This plate is the foot of a travelling frame, 200 a year. x runs from the machine's middle, y back from the plate's front edge.

Above it:
- 12 mm guide rods, ends tapped M5, at (-156, 45), (-86, 80), (146, 80), (164, 122)
- uprights at x ±197.5, M5 at y 20, 77, 135
- a 19 × 6 bearing at (30, 80)
- an M4 stop pillar at (12, 118)

Below it:
- rail shoes, M5 at x -170 and 178, y 72, 105, 138, also (-139, 57) and (-150, 76)
- 4 mm pins, 8 proud, at (-170, 52) and (-170, 122)
- a nut bracket, M4 at (-184, 13.5) and (-164, 13.5)

The head, x -110 to 170, dips past the front with its rear at y -2; give it 10 mm all round. The housing is 430 wide inside. An overrun puts 650 N on the pillar.

Nearly everything here is a hole whose place matters, so I mill the part from aluminium plate and anodise it. It measures 422 × 150 mm, which leaves 4 mm to the housing on each side.

The rods settle the thickness. Each stands in a 12.02 mm seat 5 deep, and its screw head sinks 5.5 mm from below. At 15 mm, 4.5 mm of metal stays between them.

Without a cut-out the head would pass the front edge with 2 mm. A throat from x -123 to 184 and 55 deep gives it at least 13 mm at the sides and 57 behind, with R8 corners for the cutter.

Behind the throat 95 mm of plate remains. An overrun of 650 N bends it over at most the 395 mm between the uprights. At the bearing bore that gives about 20 MPa.

The bearing seat is 7.5 deep for a 6 mm ring, so the screw's lower end can float. Shoe and bracket screws sink in from above, where a key reaches them.

The model, in FreeCAD:

```python
"""Lower plate."""

import FreeCAD as App
import Part
from FreeCAD import Vector

WALL_X = (-148, 200)
LANE_X = 30
SCREW_X = -178
BLOCK_T = 15
NUT_BRACKET_Y, NUT_BRACKET_SCREWS_X = 306, (-6, 14)
BEARING_D = 19
BEARING_W = 6
BEARING_LIP = 14
GANTRY_Y, GANTRY_D, PLATE_T = 300, 150, 15
SHOE_WING = 22
SHOE_SCREWS_Y = (72, 105, 138)
SHOE_WING_SCREWS = [(9, 57), (-2, 76)]  # two more through the left wing; x from the rail
SHOE_DOWELS_Y = (52, 122)
LOWER_W = 422
THROAT_X = (-123, 184)
LOWER_THROAT = 55
THROAT_R = 8
UPRIGHT_X = 197.5
UPRIGHT_SCREWS_Y = (20, 77, 135)
RODS, ROD_D, ROD_SEAT = [(-156, 45), (-86, 80), (146, 80), (164, 122)], 12, 5
LIFT_SCREW = (LANE_X, 80)
LIFT_BUFFER = (12, 118)
CLEARANCE = {3: 3.4, 4: 4.5, 5: 5.5, 6: 6.6}
COUNTERBORE = {3: (6, 3), 4: (8, 4.5), 5: (9.5, 5.5)}
SLIP = 0.02
DOWEL_D, DOWEL_L = 4, 16  # of a close-fitting pair, one is round and one a diamond pin
LEAD_IN = 0.5
UP = Vector(0, 0, 1)
DOWN = Vector(0, 0, -1)
SIDES = (-1, 1)
DOWEL_FREE = DOWEL_D + SLIP


def on_z(points, z):
    return [Vector(x, y, z) for x, y in points]


UPRIGHT_SCREWS = [(s * UPRIGHT_X, y) for s in SIDES for y in UPRIGHT_SCREWS_Y]
SHOE_SCREWS = [(x - SHOE_WING, y) for x in WALL_X for y in SHOE_SCREWS_Y] + [(WALL_X[0] + x, y) for x, y in SHOE_WING_SCREWS]
SHOE_DOWELS = [(WALL_X[0] - SHOE_WING, y) for y in SHOE_DOWELS_Y]
NUT_BRACKET_SCREWS = [(SCREW_X + x, NUT_BRACKET_Y + BLOCK_T / 2 - GANTRY_Y) for x in NUT_BRACKET_SCREWS_X]


def holes(part, way, points, d, depth):
    """Holes into a face that looks along way."""
    return part.cut([Part.makeCylinder(d / 2, depth, p, way * -1) for p in points])


def sunk(part, way, points, d, mouth):
    """A 90 degree cone from the mouth's diameter down to d."""
    return part.cut([Part.makeCone(mouth / 2, d / 2, (mouth - d) / 2, p, way * -1) for p in points])


def seats(part, way, points, d, depth):
    """Fitting bores with a lead-in."""
    part = holes(part, way, points, d, depth)
    return sunk(part, way, points, d, d + 2 * LEAD_IN)


def counterbored(part, way, points, m, through):
    part = holes(part, way, points, CLEARANCE[m], through)
    return holes(part, way, points, *COUNTERBORE[m])


def throated(half_width, front, throat, thickness):
    """A plate with a throat in its front edge, for the head."""
    left, right = THROAT_X
    body = Part.makeBox(2 * half_width, GANTRY_D - front, thickness, Vector(-half_width, front, 0))
    gap = Part.makeBox(right - left, throat - front, thickness, Vector(left, front, 0))
    corners = [
        e for e in gap.Edges
        if abs(e.CenterOfMass.y - throat) < 1e-6 and abs(e.CenterOfMass.z - thickness / 2) < 1e-6
    ]
    return body.cut(gap.makeFillet(THROAT_R, corners))


t = PLATE_T
plate = throated(LOWER_W / 2, 0, LOWER_THROAT, t)
plate = seats(plate, UP, on_z(RODS, t), ROD_D + 0.02, ROD_SEAT)
plate = counterbored(plate, DOWN, on_z(RODS + UPRIGHT_SCREWS, 0), 5, t)
plate = counterbored(plate, UP, on_z(SHOE_SCREWS, t), 5, t)
plate = holes(plate, DOWN, on_z(SHOE_DOWELS, 0), DOWEL_FREE, DOWEL_L / 2 + 0.5)
plate = counterbored(plate, UP, on_z(NUT_BRACKET_SCREWS, t), 4, t)
plate = holes(plate, UP, on_z([LIFT_SCREW], t), BEARING_LIP, t)
plate = seats(plate, UP, on_z([LIFT_SCREW], t), BEARING_D, BEARING_W + 1.5)
plate = holes(plate, UP, on_z([LIFT_BUFFER], t), 4, t)

result = plate.removeSplitter()
Part.show(result)
```
